The last joint of a robot's wrist has its motor and strain-wave reducer in line, and this part holds the two together on one axis. Take the motor's flange face as zero, forward positive. The motor has a Ø50 × 3 mm pilot and four M5 × 16 screws on Ø70 through a 7 mm flange. The reducer's Ø107 case seats at 11 mm, with ten M5 × 30 screws on Ø96 through 21 mm of case. The wrist body has a Ø108 H7 bore, its front face at 4 mm and sixteen M4 threads on Ø133; a Ø142 housing clamps on from the front at 14 mm. Peak torque is 175 N m. The 40 kg load hangs 171 mm ahead of the reducer's seat. For 300 arms a year, one each.

Misalignment between motor and reducer is what would spoil this joint, so both pilots are turned in one chucking: a Ø50 bore for the motor and a Ø107 recess, 3 mm deep, for the reducer.

The metal between them is 11 mm thick. Both sets of M5 screws enter it by 9 mm, 1.8 diameters, which is good for threads in aluminium, and neither set pokes out. Their circles, Ø70 and Ø96, keep them apart. At 175 N m each reducer screw takes 175 / (10 × 0.048) = 365 N sideways.

Outside, a 4 mm spigot just under Ø108 centres the plate in the wrist body. A Ø142 rim with sixteen 4.5 mm holes is clamped between body and housing.

I choose 6061-T6 bar because every gram here hangs at the far end of the arm, and the loads are modest.

The model, in OpenSCAD:

```openscad
/* J6 plate. */

$fn = 96;
eps = 0.01;

WIDE_PLAY = 0.1;  // of a spigot in its H7 seat, over 100 mm
EDGE = 0.5;  // chamfer on turned edges
M4_CLEAR = 4.5;

// Screws: diameter, count, pitch circle, start angle
MOTOR_60_PILOT = 50;
MOTOR_60_SCREWS = [5, 4, 70, 45];
MOTOR_Z = 88;
CASE_6 = 107;
CASE_6_X = 99;
CASE_6_SCREWS = [5, 10, 96, 0];
TILT_X = 92;
PLATE_6_PILOT = 108;
PLATE_6_RECESS = 3;  // the recess centres the J6 reducer on its motor
HOUSING_6 = 142;
HOUSING_SCREWS = [M4_CLEAR, 16, 133, 0];

PLATE_6_T = CASE_6_X - MOTOR_Z;
PLATE_6_L = PLATE_6_T + PLATE_6_RECESS;
SPIGOT_L = TILT_X - MOTOR_Z;

module holes(screws, z0, z1) {
    for (k = [0 : screws[1] - 1])
        rotate([0, 0, screws[3] + 360 * k / screws[1]])
            translate([screws[2] / 2, 0, z0 - eps])
                cylinder(d = screws[0], h = z1 - z0 + 2 * eps);
}

// (radius, z) of the turned plate, with the corners that stand out chamfered
module profile() {
    spigot_r = (PLATE_6_PILOT - WIDE_PLAY) / 2;
    rim_r = HOUSING_6 / 2;
    pilot_r = MOTOR_60_PILOT / 2;
    recess_r = CASE_6 / 2;

    polygon([
        // outside
        [spigot_r - EDGE, 0],
        [spigot_r, EDGE],
        [spigot_r, SPIGOT_L],
        [rim_r - EDGE, SPIGOT_L],
        [rim_r, SPIGOT_L + EDGE],
        [rim_r, PLATE_6_L - EDGE],
        [rim_r - EDGE, PLATE_6_L],
        // bore
        [recess_r + EDGE, PLATE_6_L],
        [recess_r, PLATE_6_L - EDGE],
        [recess_r, PLATE_6_T],
        [pilot_r + EDGE, PLATE_6_T],
        [pilot_r, PLATE_6_T - EDGE],
        [pilot_r, EDGE],
        [pilot_r + EDGE, 0]
    ]);
}

difference() {
    rotate_extrude($fn = 360) profile();
    holes(HOUSING_SCREWS, SPIGOT_L, PLATE_6_L);
    holes(CASE_6_SCREWS, 0, PLATE_6_T);
    holes(MOTOR_60_SCREWS, 0, PLATE_6_T);
}
```
